Design the turning frame of a robotic surveying instrument; 1,000 a year, outdoors, IP54. Heights are from the bearing flange it stands on, distances from the vertical axis.

- Below: flange 124 mm, pilot 100 x 6 mm, six M4 screws at 57 mm radius. The bearing unit reaches 46 mm up inside, 98 mm across.
- Fixed base, which the frame turns over: rim 134 mm across, 12.5 mm below the flange. Its collar, 127 mm outside, ends 8 mm below the flange; a skirt on the frame runs round it and keeps the rain out.
- Telescope: 70 mm wide, swings at 108 mm radius about a level axis at 182 mm.
- Two bearing carriers on that axis: 54 mm spigots, 100 mm flanges seated 48 mm out, four M4 at 44 mm radius. Spigots in line.
- Two displays, front and rear, leaning back 20 degrees; screws 124 x 55 mm apart, lowest 5 mm up, 83 mm out.
- Side covers meet it 77.5 mm out. Boards up to 81 x 88 mm lie behind them.
- Handle: seats 144.8 mm apart, one M4 screw each at 273 mm; 280 N upward.
- Three units hang inside, seated at 57 mm: a laser plummet on the vertical axis, three M3 screws at 17 mm radius; a tilt sensor in front and a radio behind, two M3 screws each, 40 mm apart, 36 mm out.

The frame must hold two bearing seats in line and still leave room for boards. One piece does that best: investment-cast A356 with 4 mm walls, both 54 mm seats bored in line from one side. Milling it from solid would turn most of a 21 kg block into chips.

The standards are hollow and open outward, so boards and drives go in from the sides. Their inner faces are 75 mm apart, 2.5 mm off the telescope on each side. The deck lies 66 mm up; the telescope's swing leaves 8 mm over it. Round the tilt axis each standard bulges to 58 mm radius, to enclose the 100 mm carrier flange.

Wedges before and behind the base carry the displays. Pillars at their sides feed metal to the upper lugs as these freeze.

The handle's lugs are 14 x 5 mm. At 140 N each, 2.5 mm off their middle, they carry about 12 MPa beside the hole.

The part in CadQuery (millimetres):

```python
"""Fork. z runs up the vertical axis; the bearing flange that it stands on, the brief's zero height, lies at z = 85."""

import math
import cadquery as cq

UP = (0, 0, 1)
LEFT = (-1, 0, 0)
PITCH = {2: 0.4, 2.5: 0.45, 3: 0.5, 4: 0.7, 5: 0.8, 6: 1}  # ISO metric coarse
CLEARANCE = {2: 2.4, 2.5: 2.9, 3: 3.4, 4: 4.5}
CAST_WALL = 4
GASKET_GAP = 0.7
BOWL_R = 67
SKIRT_Z = 73.5
SKIRT_BORE = 128
FLANGE_Z = 80
FLANGE_TOP = 85
PILOT_TOP = 91
PILOT_D = 100
FLANGE_SCREW_R = 57
PILLAR_R = 44
TILT_Z = 267
DECK_Z = 151
FORK_TOP = 333
HANDLE_END_Z = 427.5
INNER_X, FORK_X, BULGE_R, SHOULDER_Z, SHOULDER_X, CORNER_R = 37.5, 77.5, 58, 319, 54, 10
BULGE_BLEND = 8
WAIST_Z, WAIST_Y, TIP_Y = 115, 48, 16  # half depth of the standards: greatest, and at the handle
WEDGE_X, MOUTH_X, LUG_X = 72, 66, 57
PILLAR_X, PILLAR_Y = 60.5, 56  # a pillar behind each corner of the displays feeds the upper lug while the casting freezes
COVER_SCREW_Z, COVER_SCREW_IN, COVER_BOSS_D = (89, 199, 321), 8, 9
SMALL_BOARD_X, SMALL_BOARD_Y, SMALL_BOARD_Z = 47, 28, (163, 206)
MAIN_BOARD_X, MAIN_BOARD_Y, MAIN_BOARD_Z = 72, 36.5, (104, 184)
SENSOR_Z, PLUMMET_SCREW_R, MODULE_Y, MODULE_SCREW_X = 142, 17, 36, 20  # plummet, tilt sensor and radio hang under the deck
HANDLE_LUG_X = 72.5
HANDLE_LUG_W = 14
HANDLE_LUG_H = 31
HANDLE_SCREW_Z = 358
HANDLE_LUG_R = 3
PAD_X = 48
CARRIER_SPIGOT_D = 54
DISPLAY_FOOT, DISPLAY_LEAN = (0, -98, 52), 20
CASE_SCREWS = [(x, y) for x in (-62, 62) for y in (41, 96)]
LEAN = math.radians(DISPLAY_LEAN)
DISPLAYS = [cq.Plane((0, s * DISPLAY_FOOT[1], DISPLAY_FOOT[2]), (s, 0, 0), (0, -s * math.cos(LEAN), math.sin(LEAN)))
            for s in (1, -1)]  # front and rear


def polar(r, angle):
    return r * math.cos(math.radians(angle)), r * math.sin(math.radians(angle))


def circle_of(r, count, start=0):
    return [polar(r, start + 360 * k / count) for k in range(count)]


def half_depth(z):
    return WAIST_Y - (WAIST_Y - TIP_Y) * ((z - WAIST_Z) / (HANDLE_END_Z - WAIST_Z)) ** 2


COVER_SCREWS = [(side * round(half_depth(z) - COVER_SCREW_IN, 1), z) for z in COVER_SCREW_Z for side in (-1, 1)]


class Bore:
    def __init__(self, at, way, d, depth, blind=False, lead=0):
        self.at, self.way, self.d, self.depth, self.blind, self.lead = at, way, d, depth, blind, lead


def tapped(at, way, d, depth, blind=False):
    return Bore(at, way, d, depth, blind)


def clear(at, way, d, depth):
    return Bore(at, way, CLEARANCE[d], depth)


def on_display(place, x, y, z):
    return place.toWorldCoords((x, y, z)).toTuple(), (-place.zDir).toTuple()


FORK_FLANGE_HOLES = [tapped((*p, FLANGE_TOP), UP, 4, PILOT_TOP + 1 - FLANGE_TOP) for p in circle_of(FLANGE_SCREW_R, 6, 30)]
FORK_PLUMMET_HOLES = [tapped((*p, SENSOR_Z), UP, 3, 5, True) for p in circle_of(PLUMMET_SCREW_R, 3, 90)]
FORK_MODULE_HOLES = [tapped((x, y, SENSOR_Z), UP, 3, 5, True) for y in (-MODULE_Y, MODULE_Y) for x in (-MODULE_SCREW_X, MODULE_SCREW_X)]
FORK_COVER_HOLES = [tapped((s * FORK_X, y, z), (-s, 0, 0), 3, 7, True) for s in (1, -1) for y, z in COVER_SCREWS]
FORK_CARRIER_HOLES = [tapped((s * PAD_X, y, TILT_Z + z), (-s, 0, 0), 4, 6, True) for s in (1, -1) for y, z in circle_of(PILLAR_R, 4, 45)]
FORK_BOARD_HOLES = [tapped((s * SMALL_BOARD_X, y, z), (-s, 0, 0), 3, 5.5, True) for s in (1, -1)
                    for y in (-SMALL_BOARD_Y, SMALL_BOARD_Y) for z in SMALL_BOARD_Z]
FORK_MAIN_HOLES = [tapped((MAIN_BOARD_X, y, z), LEFT, 3, 6, True) for y in (-MAIN_BOARD_Y, MAIN_BOARD_Y) for z in MAIN_BOARD_Z]
FORK_HANDLE_HOLES = [clear((s * FORK_X, 0, HANDLE_SCREW_Z), (-s, 0, 0), 4, FORK_X - HANDLE_LUG_X) for s in (1, -1)]
FORK_DISPLAY_HOLES = [tapped(*on_display(place, *p, -GASKET_GAP), 3, 6, True) for place in DISPLAYS for p in CASE_SCREWS]
FORK_SEATS = [Bore((s * PAD_X, 0, TILT_Z), (-s, 0, 0), CARRIER_SPIGOT_D, PAD_X - INNER_X, lead=0.5) for s in (1, -1)]
FORK_HOLES = (FORK_FLANGE_HOLES + FORK_PLUMMET_HOLES + FORK_MODULE_HOLES + FORK_COVER_HOLES + FORK_CARRIER_HOLES + FORK_BOARD_HOLES
              + FORK_MAIN_HOLES + FORK_HANDLE_HOLES + FORK_DISPLAY_HOLES + FORK_SEATS)


def hole_solid(h):
    r = h.d / 2
    points = [(0, -0.4), (r + h.lead, -0.4)]
    if h.lead:
        points += [(r + h.lead, 0), (r, h.lead)]
    if h.blind:
        core = r - PITCH[h.d] / 2
        pilot = h.depth + 2.2 * PITCH[h.d]  # the full diameter that the drill leaves under a blind hole
        points += [(r, h.depth), (core, h.depth), (core, pilot), (0, pilot + 0.6 * core)]
    else:
        points += [(r, h.depth + 0.3), (0, h.depth + 0.3)]
    shape = cq.Workplane("XZ").polyline(points).close().revolve(360, (0, 0, 0), (0, 1, 0)).val()
    return shape.moved(cq.Plane(origin=h.at, normal=h.way).location)


def block(x, y, z):
    """A box between two values of each of x, y and z."""
    size = [abs(b - a) for a, b in (x, y, z)]
    return cq.Workplane().box(*size, centered=False).translate((min(x), min(y), min(z)))


def posts(plane, spots, d, height):
    """Round bosses or pins that rise from a plane."""
    return plane.pushPoints(spots).circle(d / 2).extrude(height)


def level(z):
    """A plane at height z that keeps x and y."""
    return cq.Workplane("XY", origin=(0, 0, z))


def across(x):
    """A plane at x whose own axes are y and z."""
    return cq.Workplane("YZ", origin=(x, 0, 0))


def neck(way, bulge, blend, inset):
    """Where the blend above (way 1) or below (way -1) the bulge meets the side, as a height, and the bulge, as a point."""
    near, far = 0, bulge + blend
    for _ in range(50):
        rise = (near + far) / 2
        z = TILT_Z + way * rise
        slope = -2 * (WAIST_Y - TIP_Y) * (z - WAIST_Z) / (HANDLE_END_Z - WAIST_Z) ** 2
        reach = blend / math.hypot(1, slope)
        centre_y, centre_z = half_depth(z) - inset + reach, z - slope * reach - TILT_Z
        if math.hypot(centre_y, centre_z) < bulge + blend:
            near = rise
        else:
            far = rise
    k = bulge / (bulge + blend)
    return z, (k * centre_y, TILT_Z + k * centre_z)


def standard(low, high, x, width, inset=0):
    """A prism along the tilt axis, from x on, with the outline of a standard."""
    bulge, blend = BULGE_R - inset, BULGE_BLEND + inset
    lower_z, lower_end = neck(-1, bulge, blend, inset)
    upper_z, upper_end = neck(1, bulge, blend, inset)

    def side(start, end):
        heights = [start + (end - start) * k / 6 for k in range(1, 7)]
        return [(half_depth(z) - inset, z) for z in heights]

    # the foot has round corners; higher up the bulge has free room
    corners = (
        across(x)
        .center(0, low + 100)
        .rect(2 * (WAIST_Y + 1 - inset), 200)
        .extrude(width)
        .edges("|X")
        .fillet(CORNER_R - inset)
        .union(block((x, x + width), (-100, 100), (low + 100, low + 400)))
    )
    return (
        across(x)
        .moveTo(0, low)
        .lineTo(half_depth(low) - inset, low)
        .spline(side(low, lower_z), includeCurrent=True)
        .tangentArcPoint(lower_end, relative=False)
        .threePointArc((bulge, TILT_Z), upper_end)
        .tangentArcPoint((half_depth(upper_z) - inset, upper_z), relative=False)
        .spline(side(upper_z, high), includeCurrent=True)
        .lineTo(0, high)
        .close()
        .extrude(width)
        .mirror("XZ", union=True)
        .intersect(corners)
    )


def prism_y(points, radii=(), reach=150):
    """A prism along y through points (x, z); radii: (corner's number, radius)."""
    prism = cq.Workplane("XZ", origin=(0, reach, 0)).polyline(points).close().extrude(2 * reach)
    for k, r in radii:
        x, z = points[k]
        prism = prism.edges(cq.selectors.NearestToPointSelector((x, 0, z))).fillet(r)
    return prism


def both_sides(half):
    return half + [(-x, z) for x, z in half[::-1]]


def fork_gap(grow=0):
    """The room for the telescope between the standards."""
    x, bend = INNER_X + grow, SHOULDER_Z - 0.5 * grow
    slope = (FORK_TOP - SHOULDER_Z) / (SHOULDER_X - INNER_X)
    return prism_y(both_sides([(x, DECK_Z - grow), (x, bend), (x + 24, bend + 24 * slope)]), [(0, 4 + grow), (1, 5), (4, 5), (5, 4 + grow)])


def wedges():
    """What carries the two displays."""
    mounts = block((-WEDGE_X, WEDGE_X), (-100, 100), (FLANGE_Z, DECK_Z)).edges("|Y").fillet(4)
    for place in DISPLAYS:
        mounts = mounts.cut(cq.Workplane(place).workplane(offset=-GASKET_GAP).rect(400, 400).extrude(100))
    return mounts


def fork_skin():
    skin = (
        standard(FLANGE_Z, FORK_TOP, -FORK_X, 2 * FORK_X)
        .cut(fork_gap())
        .edges()
        .filter(lambda e: e.geomType() != "LINE" and abs(abs(e.Center().x) - INNER_X) < 0.01)
        .fillet(2.5)
        .union(wedges())
        .union(posts(level(SKIRT_Z), [(0, 0)], 2 * BOWL_R, FLANGE_Z - SKIRT_Z + 1))
    )
    for s in (1, -1):  # lugs of the handle
        skin = skin.union(
            across(s * HANDLE_LUG_X)
            .center(0, FORK_TOP + HANDLE_LUG_H / 2 - 2)
            .rect(HANDLE_LUG_W, HANDLE_LUG_H + 4)
            .extrude(s * (FORK_X - HANDLE_LUG_X))
            .edges("|X")
            .fillet(HANDLE_LUG_R)
        )
    return skin


def standard_room():
    """The hollow of the right standard."""
    return standard(FLANGE_Z + CAST_WALL, FORK_TOP - CAST_WALL, INNER_X + CAST_WALL, 45, CAST_WALL).cut(fork_gap(CAST_WALL))


def fork_casting():
    floor, roof, wall = FLANGE_Z + CAST_WALL, DECK_Z - CAST_WALL, INNER_X + CAST_WALL
    mouth = both_sides([(LUG_X, floor), (LUG_X, floor + 11), (MOUTH_X, floor + 11), (MOUTH_X, roof - 12), (LUG_X, roof - 12), (LUG_X, roof)])
    pillars = (
        level(floor)
        .pushPoints([(s * (PILLAR_X + WEDGE_X) / 2, 0) for s in (1, -1)])
        .rect(WEDGE_X - PILLAR_X, 2 * PILLAR_Y)
        .extrude(roof - floor)
        .edges("|Z")
        .fillet(2.5)
    )
    passage = prism_y(mouth, [(k, 2.5) for k in (1, 2, 3, 4, 7, 8, 9, 10)]).cut(pillars)
    room = standard_room()
    fork = (
        fork_skin()
        .cut(room)
        .cut(room.rotate((0, 0, 0), (0, 0, 1), 180))
        .cut(passage)
        .union(posts(level(floor - 1), [(0, 0)], SKIRT_BORE + 6, PILOT_TOP + 2 - floor))
    )
    for s in (1, -1):
        ribs = [(y, z, FORK_X) for y, z in COVER_SCREWS] + [(h.at[1], h.at[2], MAIN_BOARD_X) for h in FORK_MAIN_HOLES if s > 0]
        for y, z, face in ribs:  # screw bosses along the walls
            root, rim, side = LUG_X if z < roof else wall - 1, half_depth(z) - 2.5, math.copysign(1, y)
            web = ((y - 3 * side, side * rim), (floor - 1, z + 2)) if z < floor + COVER_BOSS_D else ((y, side * rim), (z - 3, z + 3))
            boss = posts(across(min(s * root, s * face)), [(y, z)], COVER_BOSS_D - 1, face - root).union(
                block((s * root, s * (face if face == FORK_X else face - 1.5)), *web))
            if z > SHOULDER_Z:
                boss = boss.cut(fork_gap(1))
            fork = fork.union(boss)
        for spots, d, face in (([(0, TILT_Z)], CARRIER_SPIGOT_D + 10, PAD_X), ([h.at[1:] for h in FORK_CARRIER_HOLES[:4]], 10, PAD_X),
                               ([h.at[1:] for h in FORK_BOARD_HOLES[:4]], 8, SMALL_BOARD_X)):
            fork = fork.union(posts(across(min(s * (wall - 1), s * face)), spots, d, face - wall + 1))
    return (
        fork
        .union(posts(level(SENSOR_Z), [h.at[:2] for h in FORK_PLUMMET_HOLES + FORK_MODULE_HOLES], 8, roof + 1 - SENSOR_Z))
        .cut(posts(across(-PAD_X - 2), [(0, TILT_Z)], CARRIER_SPIGOT_D, 2 * PAD_X + 4))
        .cut(posts(level(SKIRT_Z), [(0, 0)], SKIRT_BORE, FLANGE_TOP - SKIRT_Z))
        .cut(posts(level(SKIRT_Z), [(0, 0)], PILOT_D, PILOT_TOP + 2 - SKIRT_Z))
    )


result = fork_casting().cut(cq.Workplane().newObject([hole_solid(h) for h in FORK_HOLES]))
```
